This piece carries a holding brake's torque, 2.3 N m, from a floating friction disc to a motor shaft, and 30,000 are needed each year. It goes on a 17.015 mm js5 seat, with retaining compound, up to a collar; from that collar, a 4 x 4 x 8 mm parallel key sunk 2.5 mm into the shaft is centred at 4.5 mm, and the disc's web lies from 6.55 to 9.15 mm, with a square hole of 21.15 mm and 4 mm corner radii. A fixed plate with a 27.6 mm bore surrounds it, and an armature with an 18 mm bore starts at 9.35 mm.

A square with a keyway would need broaching and milling if cut from bar. Pressed from steel powder, both come out of the die, and only the bore is ground, to 17 H6 for a light press of 0.019 mm at most. At the least the press is nil, and the retaining compound alone then keeps the hub from creeping along its seat.

The square is 21 mm, which lets the disc slide. Over its flats only 2 mm of metal is left round the bore, and a 1.8 mm keyway there would nearly cut through. I put the keyway under a corner, where 2.9 mm remains outside its middle and 1.9 mm between its corners and the flats. The corners reach 26.4 mm across and pass inside the fixed plate.

Length is 9 mm: it covers the key and stops 0.35 mm short of the armature. The ends have 0.4 mm lead-ins, with a small land for the punches, so the disc finds its way on. About 2 mm of straight flat then engages the disc, with 2.3 / (4 x 0.0065) = 88 N at each corner. The key sees 2.3 / 0.0085 = 270 N.

The model, in build123d:

```python
"""Brake hub."""

from build123d import *

LEAD_IN = 0.4
HUB_AF = 21
HUB_R = 4
HUB_BORE = 17
HUB_L = 9
HUB_KEY_ANGLE = 45
HUB_KEY_W = 4
HUB_KEYWAY_DEPTH = 1.8


def level(z):
    return Plane.XY.offset(z)


def oblongs(w, l, r, plane=Plane.XY, at=((0, 0),)):
    """Rectangles with round corners."""
    with BuildSketch(plane) as sketch:
        with Locations(*at):
            RectangleRounded(w, l, r)
    return sketch.sketch


def hub_bore(d, plane=Plane.XY):
    """The hub's bore with its keyway."""
    with BuildSketch(plane) as sketch:
        Circle(d / 2)
        with PolarLocations(HUB_BORE / 2, 1, HUB_KEY_ANGLE):
            RectangleRounded(2 * HUB_KEYWAY_DEPTH, HUB_KEY_W + 0.02, 0.2)
    return sketch.sketch


with BuildPart() as hub:
    extrude(oblongs(HUB_AF, HUB_AF, HUB_R, level(LEAD_IN)), HUB_L - 2 * LEAD_IN)
    for z, way in ((LEAD_IN, -1), (HUB_L - LEAD_IN, 1)):  # lead-ins, each with the land that its punch needs
        extrude(oblongs(HUB_AF - LEAD_IN, HUB_AF - LEAD_IN, HUB_R - LEAD_IN / 2, level(z)), way * LEAD_IN, taper=45)
    extrude(hub_bore(HUB_BORE), HUB_L, mode=Mode.SUBTRACT)

result = hub.part
```
